- Pull handle for the bottom-hinged door of a dish airlock on a laboratory cabinet. People open and shut it with one hand, often gloved, many times a day.
- It stands on the door's flat outer face, 253 mm above the hinge line and centred on the door's 222 mm width.
- M4 × 16 screws come through the door from behind and stand 8.2 mm out of its face. Behind the same height a steel plate takes up 38.3 mm on either side of the centre. The screws' recesses, 10 mm across, must stay clear of it.
- Force: up to 50 N, pulling or pushing, in normal use. A magnet locks the door at the steel plate with 140 N, so someone who tugs at the locked door can pull with up to 140 N.
- Open, the door lies level with this face down, 97 mm above the bench. The handle must not touch the bench.
- Four fingers must fit behind it.
- Wiped with detergent or dilute bleach.
- Quantity: 80 a year.

A hand has to close round this handle, and two screws from behind have to hold it. A bow bent from 10 mm stainless rod does both in one piece. Black powder coating, with the threads masked, keeps bleach off the steel.

The legs are 128 mm apart. That clears the steel plate behind the door and leaves 118 mm between them for four fingers. The rod's centre is 35 mm from the door, so fingers have 30 mm behind it. Overall it stands 40 mm high, which leaves 57 mm above the bench when the door is open.

Each end has an M4 thread 11.5 mm deep for the 8.2 mm of screw. The rod's diameter leaves 3 mm of steel round it. The bends have a 15 mm radius, so each leg is straight for 20 mm, enough for the 14 mm drilling and for the bender to grip.

At 140 N in the middle, from a tug at the locked door, bending is at most 140 × 128 / 4 / 98 = 46 MPa. Annealed 304 stainless yields at about 200 MPa.

The part in OpenSCAD (millimetres):

```openscad
// Outer handle.

$fn = 96;

TAP_DEPTH = 11.5;  // blind M4 holes
DRILL_DEPTH = 14;
OUTER_HANDLE = [128, 10, 35, 15];  // centres, rod, height, radius
eps = 0.01;

module peg(d, z0, z1) {
    translate([0, 0, z0])
        cylinder(d = d, h = z1 - z0);
}

// Tapped hole that runs along -z of its mouth.
module blind_thread(d = 4, core = 3.3, thread = TAP_DEPTH, depth = DRILL_DEPTH) {
    peg(d, -thread, eps);
    peg(core, -depth, eps);
}

module bow_handle(centres, rod, height, radius) {
    ends = [-centres / 2, centres / 2];
    straight = centres - 2 * radius;

    difference() {
        union() {
            // legs and bends
            for (side = [0, 1])
                mirror([side, 0, 0]) {
                    translate([centres / 2, 0, 0])
                        peg(rod, 0, height - radius + eps);
                    translate([centres / 2 - radius, 0, height - radius])
                        rotate([90, 0, 0])
                            rotate_extrude(angle = 90)
                                translate([radius, 0])
                                    circle(d = rod);
                }

            // grip
            translate([0, 0, height])
                rotate([0, 90, 0])
                    cylinder(d = rod, h = straight + 2 * eps, center = true);
        }

        for (x = ends)
            translate([x, 0, 0])
                rotate([180, 0, 0])
                    blind_thread();
    }
}

bow_handle(OUTER_HANDLE[0], OUTER_HANDLE[1], OUTER_HANDLE[2], OUTER_HANDLE[3]);
```
